- Joins a boring gearbox to the underside of an electric motor and keeps both on one axis.
- Datum: the motor's flange face, depths downward.
- Motor: IEC 80 B14, with a spigot 80 mm across and 3 mm deep, and four M6 threads on a 100 mm circle at 45 degrees.
- On its shaft turns a 31 mm coupling, with two set screws facing the rear at depths 16 and 28. A key must reach them with the gearbox off.
- Gearbox: a split clamp, 46 mm H7 bore, top at depth 8.5, inner seat at depth 34.
- A 4 mm pin in the clamp, 29.5 mm to the left of the axis, reaches up to depth 5 and sets the gearbox's angle within 0.1 degree.
- Loads: 600 N upward, 7.5 N m peak.
- 600 a year.

Two round fits on one axis call for a lathe. I turn the piece from a sawn slice of 6061 aluminium, the recess true to the nose.

The 120 mm flange is 8 mm thick and so clears the clamp by 0.5 mm. Its recess is 80.03 mm across and 3.5 mm deep, half a millimetre deeper than the spigot, so the flange faces meet first. Four countersunk M6 screws hold it.

The nose is 45.97 mm outside and ends at depth 34, on the clamp's seat. Thrust goes up through that ring: at its chamfered end, 600 N on 503 mm² is 1.2 MPa. The ring stops short of the spigot, so the 4.5 mm web under the recess carries the thrust out to the flange. There 600 N on a 17 mm lever, spread over the nose's 144 mm girth, bends it at about 21 MPa, under a tenth of the 240 MPa at which 6061-T6 yields. The 36 mm bore leaves 2.5 mm round the coupling.

Two 5 mm holes in the rear of the nose admit the key. A 4.1 mm hole in the flange takes the pin; its 0.05 mm of play each way at 29.5 mm is 0.1 degree.

The model, in build123d:

```python
"""Motor adapter."""

import math
from build123d import *

MOTOR_Z = 1074
FLANGE_D = 120
FLANGE_CIRCLE = 100
FLANGE_HOLES = [(a * FLANGE_CIRCLE / math.sqrt(8), b * FLANGE_CIRCLE / math.sqrt(8)) for a in (-1, 1) for b in (-1, 1)]
SPIGOT_D = 80
ADAPTER_T = 8
ADAPTER_RECESS = 3.5
NOSE_D = 46
SPIGOT_PLAY = 0.03  # in the adapter's two centring fits
NOSE_BORE = 36
NOSE_Z = 1040
INDEX_Y, INDEX_HOLE = -29.5, 4.1  # a pin in the clamp enters the flange, and sets the gearbox's angle
COUPLING_SCREWS = (1046, 1058)
KEY_HOLE = 5  # in the adapter's nose, for the set screws' key
CLEAR = {3: 3.4, 4: 4.5, 5: 5.5, 6: 6.6, 8: 9, 10: 11}
SUNK_HEAD = 2.24  # ISO 10642 head, in thread diameters
UP, DOWN = (0, 0, 1), (0, 0, -1)
FRONT, BACK = (1, 0, 0), (-1, 0, 0)
FAR = (0, 1, 0)
STANDING = (Align.CENTER, Align.CENTER, Align.MIN)


def toward(point, way, across=None):
    """The place at a point whose z axis is way and whose x axis is across."""
    return Plane(origin=point, z_dir=way, x_dir=across or (FAR if way[0] else FRONT)).location


def boss(d, length, way, *points, mode=Mode.ADD):
    with Locations(*[toward(p, way) for p in points]):
        Cylinder(d / 2, length, align=STANDING, mode=mode)


def drill(d, depth, way, *points):
    boss(d, depth, way, *points, mode=Mode.SUBTRACT)


def countersink(d, depth, way, *points):
    """Clearance holes for countersunk screws of size d."""
    drill(CLEAR[d], depth, way, *points)
    with Locations(*[toward(p, way) for p in points]):
        Cone(SUNK_HEAD * d / 2, d / 2, (SUNK_HEAD - 1) * d / 2, align=STANDING, mode=Mode.SUBTRACT)


def turn(*profile, mode=Mode.ADD):
    """Revolves a closed profile of (diameter, height) about z."""
    with BuildSketch(Plane.XZ, mode=Mode.PRIVATE) as half:
        Polygon(*[(d / 2, z) for d, z in profile], align=None)
    revolve(half.sketch.faces(), Axis.Z, mode=mode)


end, nose, recess = NOSE_Z - MOTOR_Z, NOSE_D - SPIGOT_PLAY, SPIGOT_D + SPIGOT_PLAY
with BuildPart() as adapter:
    turn((NOSE_BORE, end), (NOSE_D - 2, end), (nose, end + 1), (nose, -ADAPTER_T), (FLANGE_D - 4, -ADAPTER_T), (FLANGE_D, 2 - ADAPTER_T),
         (FLANGE_D, 0), (recess, 0), (recess, -ADAPTER_RECESS), (NOSE_BORE, -ADAPTER_RECESS))
    countersink(6, ADAPTER_T, UP, *[(x, y, -ADAPTER_T) for x, y in FLANGE_HOLES])
    drill(INDEX_HOLE, ADAPTER_T, DOWN, (0, INDEX_Y, 0))
    drill(KEY_HOLE, NOSE_D / 2, BACK, *[(0, 0, z - MOTOR_Z) for z in COUPLING_SCREWS])

result = adapter.part
```
